- Carries one end of a keyboard across the top of a folding stand.
- Datum: the arm's middle, with x toward the player. The keyboard is 266 mm deep and centred there.
- Two legs hold the arm in rounded saddles of 22 mm diameter, at x = -46.6 and +63.4 mm. An M6 countersunk screw comes down through the arm into each leg.
- Each screw runs in a 12 mm steel liner that is welded into the arm, its top 2 mm below the arm's crown.
- A rubber cap goes 39 mm onto each end. The keyboard rests on the caps, so they must reach at least 5 mm under it.
- Load: 110 N down on each cap.
- No screw head may touch the keyboard. 30,000 a year.

The saddles set the outside at 22 mm, so length, wall and holes are what I choose. At 330 mm long, the tube lets the 39 mm caps reach 7 mm under the keyboard's front and back edges.

The weakest place is a screw hole. The rear cap's 110 N acts 83 mm beyond the nearer screw, or 9.1 N·m. With a 1.5 mm wall and 12.2 mm holes through top and bottom, about 160 mm³ of section modulus remains, so the stress is 57 MPa. Mild steel S235 is ample, and it takes the liners' welds.

The holes go through both walls, so each liner is held at top and bottom and spreads its screw's pull over both. A 90° countersink, 15.4 mm across, sinks the head 1 mm below the crown. The tube is sawn, drilled and countersunk in a jig, then powder coated.

The model, in OpenSCAD:

```openscad
// Wide arm.

$fn = 96;

LEG_W = 22;
WIDE = 110;  // between a frame's legs, at its wide end
ARM_D = 22;
ARM_L = 330;
TUBE_WALL = 1.5;
SINK_D = 15.4;
LINER_D = 12;
BUSH_PROUD = 0.3;
WASHER_T = 2;
DISC_T = 3;
BUSH_L = LEG_W + 2 * BUSH_PROUD;
FRAME_STEP = BUSH_L + DISC_T + WASHER_T;
ARM_X = -36;  // both arms lie in line under the piano
middle = -FRAME_STEP - ARM_X;  // of the screws
eps = 0.01;

module tube() {
    rotate([0, 90, 0])
        linear_extrude(ARM_L, center = true)
            difference() {
                circle(d = ARM_D);
                circle(d = ARM_D - 2 * TUBE_WALL);
            }
}

// 90 degree countersink at the top, hole through both walls
module screw_hole() {
    cylinder(h = ARM_D + 2, d = LINER_D + 0.2, center = true);
    translate([0, 0, ARM_D / 2 - SINK_D / 2])
        cylinder(h = SINK_D / 2 + eps, r1 = 0, r2 = SINK_D / 2 + eps);
}

difference() {
    tube();
    for (s = [-1, 1])
        translate([middle + s * WIDE / 2, 0, 0])
            screw_hole();
}
```
